A full jam pan is carried by one swinging handle, which is yours to design. Measure heights from the top of the pan's rim.

It hangs in two upright plates, 1.5 mm thick, with mid-planes 160.5 mm either side of the pan's centre. Each has a slot 8 mm wide, from 2 to 17 mm up. Its top edge has a notch 8 mm wide with its floor at 26 mm, above the slot. A rounded shoulder of 5 mm radius is centred 21 mm to each side of the slot, 7.5 mm up.

The handle must carry 150 N at its middle without yielding. Laid to either side, it rests on the shoulders at least 8 mm clear of the rim; left upright, it drops and stands in the notches. It must not slip out sideways. The plates arrive loose and go onto the finished handle before they are riveted to the pan. 40,000 a year, washed in dishwashers.

With its ends free to draw in, the middle sees 75 N × 160.5 mm = 12,040 N·mm. Wire of 7 mm takes that at 358 MPa and fits the 8 mm slot; 6 mm wire would see 568. The wire is stainless 304, cold drawn to a proof stress of 500 MPa, since annealed wire would yield. A CNC bender makes it in one run.

The bow is a near half circle of 148.7 mm radius. Each end passes out through its slot and curls back in an eye of 12 mm radius, which straddles the plate and can't slip off. The tail crosses the plate 24.4 mm from the pivot. So it lands in the notch when the upright handle sinks 8 mm, and on a shoulder when the handle is laid down, with 10 mm between wire and rim.

The tail stops 3.9 mm short of the bow, which lets the 1.5 mm plate through. Its end is chamfered by 0.5 mm.

CAD program (CadQuery, mm):

```python
"""Bail. The bow lies toward +x and pivots about y, which runs 13.5 mm above the top of the pan's rim;
an eye at each end straddles a lug's head."""

from math import atan2, cos, degrees, hypot, radians, sin
import cadquery as cq

WALL = 0.8
BAND_R = 150
BAND_OUT = BAND_R + WALL
BAIL_D, BAIL_CHAMFER = 7, 0.5
BOW_X = 6  # the bow's centre lies this far ahead of the pivot
EYE_R, EYE_TAIL = 12, 8  # the tail stops short of the bow, by a gap that lets the loose lug in
EYE_CLOSE = 75  # the tail's slant back toward the bow
LUG_T = 1.5
CRANK = 9
EYE_Y = BAND_OUT + CRANK + LUG_T / 2
BOW_R = hypot(EYE_R - BOW_X, EYE_Y) - EYE_R
BOW_HALF = degrees(atan2(EYE_Y, EYE_R - BOW_X))


def eye_point(angle):
    a = radians(angle)
    return EYE_R + EYE_R * cos(a), EYE_Y + EYE_R * sin(a)


def mirrored(point):
    return point[0], -point[1]


eye_start, eye_end = 180 + BOW_HALF, 90 - EYE_CLOSE
root = eye_point(eye_start)
crown = eye_point((eye_start + eye_end) / 2)
neck = eye_point(eye_end)
tail = (cos(radians(EYE_CLOSE)), -sin(radians(EYE_CLOSE)))
end = (neck[0] + EYE_TAIL * tail[0], neck[1] + EYE_TAIL * tail[1])

path = (
    cq.Workplane("XY")
    .moveTo(*end)
    .lineTo(*neck)
    .threePointArc(crown, root)
    .threePointArc((BOW_X + BOW_R, 0), mirrored(root))
    .threePointArc(mirrored(crown), mirrored(neck))
    .lineTo(*mirrored(end))
)

bail = (
    cq.Workplane(cq.Plane(origin=(*end, 0), xDir=(0, 0, 1), normal=(*tail, 0)))
    .circle(BAIL_D / 2)
    .sweep(path)
    .faces("%PLANE")
    .edges()
    .chamfer(BAIL_CHAMFER)
)

result = bail
```
